Thin steel rods brace the corners of a drone's cage, and this fitting anchors one end of a rod to a plate. An M3x10 button-head screw, head 5.7 mm across, goes through the fitting and a 1.5 mm plate into a thread 8 mm deep. The rod is 2 mm thick, rises at 26° to the plate, and its axis crosses the screw's axis 4 mm above the plate. It may be cut to any length. Its far end is already held, so it has to be laid in from above, bonded, and the screw tightened afterwards. The shortest rod can push with 170 N before it buckles. We build 240 of these fittings a year.

Because the rod cannot be pushed in endwise, a plain drilled hole is out. I give it an open channel instead: a 2.3 mm round bottom whose mouth widens to about 4.5 mm at the top, which epoxy then fills.

The channel starts 14 mm along the rod's axis and runs to the end of a 9 mm sleeve, 32 mm long. The rod's end thus stays at least 12.6 mm from the screw in plan, and a key still reaches the head once the rod lies in place. The fitting can turn on its screw until it lines up.

With 16 mm of rod bonded, about 100 mm² of surface carries the 170 N at 1.7 MPa.

The foot is a 9.6 mm boss, 7 mm high. It has a 6.2 mm recess for the head over a 2.5 mm seat, which leaves 6 mm of screw in the thread. The sleeve is cut flat where it meets the plate. The sloping open shape is simple to sinter in PA12 and awkward to machine.

The model, in CadQuery:

```python
"""Nose stay socket."""

import math
import cadquery as cq

M3_CLEAR = 3.4
M3_HEAD_ROOM = 6.2
ROD_HOLE = 2.3
SLEEVE_D = 6
NOSE_SLEEVE_D = 9
SOCKET_D, SOCKET_H, SOCKET_SEAT, SOCKET_AXIS, SOCKET_L, SOCKET_FLOOR = 9.6, 7, 2.5, 4, 32, 14
CHANNEL_MOUTH = ((ROD_HOLE / 2, 0), (ROD_HOLE / 2, 1.6), (2.8, 5))  # half of a socket's open channel, which epoxy fills
NOSE_SLOPE = 26


def pin(plane, diameter, length):
    """A round boss from a plane along its normal."""
    return cq.Workplane(plane).circle(diameter / 2).extrude(length)


def make_socket(slope):
    """Sits on a plate at z = 0, with its screw on the z axis, and leads a rod toward +x. The rod is laid into it from above, and the screw is tightened after that."""
    way = (math.cos(math.radians(slope)), 0, math.sin(math.radians(slope)))
    rod = cq.Plane(origin=(0, 0, SOCKET_AXIS), xDir=(0, 1, 0), normal=way)
    below = cq.Workplane("XY").rect(200, 200).extrude(-50)
    channel = (
        cq.Workplane(rod)
        .workplane(offset=SOCKET_FLOOR)
        .polyline([*CHANNEL_MOUTH, *[(-x, y) for x, y in CHANNEL_MOUTH[::-1]]])
        .threePointArc((0, -ROD_HOLE / 2), CHANNEL_MOUTH[0])
        .close()
        .extrude(SOCKET_L)
    )
    return (
        pin(rod, NOSE_SLEEVE_D if slope == NOSE_SLOPE else SLEEVE_D + 0.6, SOCKET_L)
        .faces(">X")
        .edges()
        .chamfer(1)
        .cut(below)
        .union(pin(cq.Plane.XY(), SOCKET_D, SOCKET_H))
        .cut(pin(cq.Plane.XY((0, 0, SOCKET_SEAT)), M3_HEAD_ROOM, 20))
        .cut(pin(cq.Plane.XY(), M3_CLEAR, SOCKET_SEAT))
        .cut(channel)
    )


result = make_socket(NOSE_SLOPE)
```
